Steam from a boiling kettle passes from a bracket inside the jug, through the steel wall, to a switch in the handle. Nothing may leak on the way, at the screws either. Sizes in mm: x from the jug's axis, y sideways, z above the worktop.

- Wall: 0.5 thick, outer face at x 59.3, z 200. It is round about the jug's axis and leans inward going up, by 17° at z 200, on an arc of radius 202. Holes: 8 mm at y 0 and 5.7 mm at y ±9, all at z 200; a 3 mm drain at y 12, z 191.5.
- Bracket: held 1.2 from the wall by two 7 mm bosses round the side holes. Its recess for this part spans y -16 to 24, z 187 to 207; its steam chamber spans y -4.5 to 20.5, z 190 to 203, and at y 14 to 20 it reaches up to z 204.
- Handle: 8.6 mm hole for this part, between wall and switch.
- Switch: 8 mm inlet bore, starting at x 66.
- Steam and condensate at 100 °C, almost without pressure.
- 200,000 a year; placed by hand.

One piece of silicone seals round all four holes and the passage to the switch, which leaves a single part to place by hand. It is compression moulded.

The pad follows the curved wall and fits the bracket's recess with 0.5 mm round it. A web 0.8 mm thick lies on the steel. Along its edge runs a rib 1.2 mm wide and 1.6 mm high in all, which the 1.2 mm gap squeezes by 25%. The rib surrounds port, drain and both screw holes, so one line seals them together from the jug. Steam inside this line still reaches the bosses, where no silicone is squeezed; there only the boss ends, which the screws press onto the steel, close the screw holes. Hard plastic on steel is no sure seal, so the part as drawn misses the need at the screws. The bracket must change: behind its 7 mm tip each boss needs a 9 mm shoulder that stands 0.6 mm from the steel and squeezes the web round the hole by 25%. The tips still set the 1.2 mm gap, and this part stays as it is. The web itself stays 0.4 mm clear of the bracket, which keeps the closing force low.

Two 7 mm holes let the bosses through to the steel, and a 2.5 mm hole serves the drain.

From the pad a nozzle 8.4 mm across, with a 6 mm bore, reaches to x 70. It is slightly too large for both the port and the switch's inlet, so it seals in each, with 4 mm inside the switch.

CAD program (CadQuery, mm):

```python
"""Steam seal. A pad with a rib round port and screws, and a nozzle that passes through shell and handle into the switch."""

from math import cos, radians, sin
import cadquery as cq

SHEET = 0.5
PLAY = 0.2
BOSS = 6.4
SHELL_R, SHELL_Z, LEAN = 80, 25, 3.2
SIDE = ((SHELL_R, SHELL_Z), 90 + LEAN, ((1855, 4.4), (202, 16.3), (6, 66.1)))
PORT_D = 8
PORT_Z = 200
SCREW_Y = 9
WEEP_D, WEEP_Y, WEEP_Z = 3, 12, 191.5  # drains the bracket's steam chamber through the wall
SEAT_X = 64.5
BRACKET_BOSS = 49
FLUE_D = 6
GASKET = ((-15.5, 23.5), (187.5, 206.5))
GASKET_T = 1.6
GASKET_RIB = 1.2
NOZZLE_D, NOZZLE_X = PORT_D + 0.4, 70


def jug(off=0):
    """The jug's solid form, off from the shell's outside."""
    (r, z), heading, arcs = SIDE
    r, z = r + off * sin(radians(heading)), z - off * cos(radians(heading))
    outline = cq.Workplane("YZ").lineTo(r, 0).lineTo(r, z)
    for size, turn in arcs:
        radius = size + off
        centre_r = r - radius * sin(radians(heading))
        centre_z = z + radius * cos(radians(heading))
        middle, end = [
            (centre_r + radius * sin(radians(a)), centre_z - radius * cos(radians(a)))
            for a in (heading + turn / 2, heading + turn)
        ]
        outline = outline.threePointArc(middle, end)
        (r, z), heading = end, heading + turn
    return outline.lineTo(0, z).close().revolve(360, (0, 0), (0, 1))


def patch(outline, grow=0, corner=3):
    """A prism along x over the rear wall, which has that outline at the wall and narrows into the jug."""
    (y0, y1), (z0, z1) = outline
    section = (
        cq.Sketch()
        .rect(z1 - z0 + 2 * grow, y1 - y0 + 2 * grow)
        .vertices()
        .fillet(corner + grow)
    )
    return (
        cq.Workplane("ZY", origin=(SEAT_X, (y0 + y1) / 2, (z0 + z1) / 2))
        .placeSketch(section)
        .extrude(35, taper=0.6)
    )


pad = patch(GASKET).intersect(jug(-SHEET)).cut(jug(-SHEET - GASKET_T))
recess = patch(GASKET, -GASKET_RIB).intersect(jug(-SHEET - GASKET_T / 2))
nozzle = (
    cq.Workplane("YZ", origin=(BRACKET_BOSS, 0, PORT_Z))
    .circle(NOZZLE_D / 2)
    .extrude(NOZZLE_X - BRACKET_BOSS, taper=0.1)
    .cut(jug(-SHEET - PLAY))
)
seal = pad.cut(recess).union(nozzle)

for d, y, z in ((FLUE_D, 0, PORT_Z), (BOSS + 0.6, -SCREW_Y, PORT_Z), (BOSS + 0.6, SCREW_Y, PORT_Z), (WEEP_D - 0.5, WEEP_Y, WEEP_Z)):
    seal = seal.cut(cq.Workplane("YZ", origin=(SEAT_X, y, z)).circle(d / 2).extrude(20, both=True))

result = seal
```
